Background: in a meter's main terminal, an M4 x 0.7 screw stands on a fixed copper link. Turning it lifts this part, which squeezes the wire against the link from below. Eight a meter, 400,000 a year.

Heights are from the link's underside, in mm:
- link 6 wide, 2 thick, running through the part;
- wires of 1.5 to 16 mm² come in along the link, through an entry 7 wide that reaches from 0 down to -7;
- a wire of 1.5 mm² or more must never get in underneath the part, however far it has been raised;
- the screw's head has its underside at +13;
- pocket 7.9 along the link, 10.4 across at its narrowest, with a seat at -8.5 that stops the part on its way down, and its front part open down to -13.2;
- clamping force 2.1 kN at 1.2 N m;
- our presses take metal up to 2 mm thick.

2.1 kN in a pocket 10.4 mm wide calls for steel. The part is a strip 1.5 mm thick, blanked, folded round the link, tapped, case-hardened and zinc plated. With a 7 mm opening it is 10 mm wide.

Inside it is 9.1 mm high: 7 for the wire, 2 for the link and 0.1 of play. The strip's ends lap over the top, and the M4 thread runs through both, giving 3 mm of thread where one layer would give two turns.

An apron bent down from the floor's front edge follows the part up. Its end is 6 mm below the floor's upper face, so about 1 mm of the entry stays open when the clamp is fully closed, too little for a solid 1.5 mm² wire.

Reliefs beside the apron leave 5.25 mm of strip at the lower corners: 1,050 N / (5.25 x 1.5) = 133 MPa in each wall. The floor's bending comes on top and needs a pull test. Bends have an inner radius of 0.75 mm, half the strip.

CAD program (build123d, mm):

```python
"""Cage. A strip folded round the link, with its ends lapped and tapped. The screw stands on the link and draws the floor, at z = 0,
up against the wire; the apron shuts the entry under it."""

from build123d import *

RIB_DRAFT = 0.5
ENTRY = 7
CAGE_L, CAGE_T, CAGE_R, CAGE_LAP, LAP_GAP, APRON = 7.5, 1.5, 0.75, 0.1, 0.5, 6
LINK_T = 2
CAGE_W = ENTRY + 2 * CAGE_T
CAGE_WAY = ENTRY + LINK_T + 0.1
CAGE_TOP = CAGE_WAY + 2 * CAGE_T + CAGE_LAP  # over the cage's floor
SCREW_D = 4
CUT = Mode.SUBTRACT


def both(half):
    return -half, half


def block(x, y, z, mode=Mode.ADD, draft=RIB_DRAFT, r=0):
    """A block that spans x and y at z[0] and narrows by its draft towards z[1]."""
    plane = Plane((sum(x) / 2, sum(y) / 2, z[0]), (1, 0, 0), (0, 0, z[1] - z[0]))
    size = abs(x[1] - x[0]), abs(y[1] - y[0])
    with BuildSketch(plane) as plan:
        RectangleRounded(*size, r) if r else Rectangle(*size)
    return extrude(plan.sketch, abs(z[1] - z[0]), taper=draft, mode=mode)


def posts(places, d, z, mode=Mode.ADD, draft=0):
    """Round posts or holes of diameter d at z[0]."""
    for x, y in places:
        with BuildSketch(Plane((x, y, z[0]), (1, 0, 0), (0, 0, z[1] - z[0]))) as plan:
            Circle(d / 2)
        extrude(plan.sketch, abs(z[1] - z[0]), taper=draft, mode=mode)


def strip(plane, points, width):
    """The cage's steel, bent along this middle line."""
    with BuildSketch(plane) as section:
        with BuildLine():
            FilletPolyline(*points, radius=CAGE_R + CAGE_T / 2)
        trace(line_width=CAGE_T)
    extrude(section.sketch, width / 2, dir=plane.z_dir, both=True)


wall, floor, roof, knee = (ENTRY + CAGE_T) / 2, -CAGE_T / 2, CAGE_WAY + CAGE_T / 2, CAGE_L / 2 - CAGE_R - CAGE_T
with BuildPart() as cage:
    strip(Plane.YZ, [(ENTRY / 2 - LAP_GAP, roof), (-wall, roof), (-wall, floor), (wall, floor),
                     (wall, CAGE_TOP + floor), (-ENTRY / 2, CAGE_TOP + floor)], CAGE_L)
    block((knee, CAGE_L), both(CAGE_W), (-CAGE_T, CAGE_R), CUT, 0)
    strip(Plane.XZ, [(0, floor), (CAGE_L / 2 + floor, floor), (CAGE_L / 2 + floor, -APRON)], ENTRY - 2 * CAGE_R)
    posts([(0, 0)], SCREW_D, (CAGE_TOP, CAGE_WAY), CUT)

result = cage.part
```
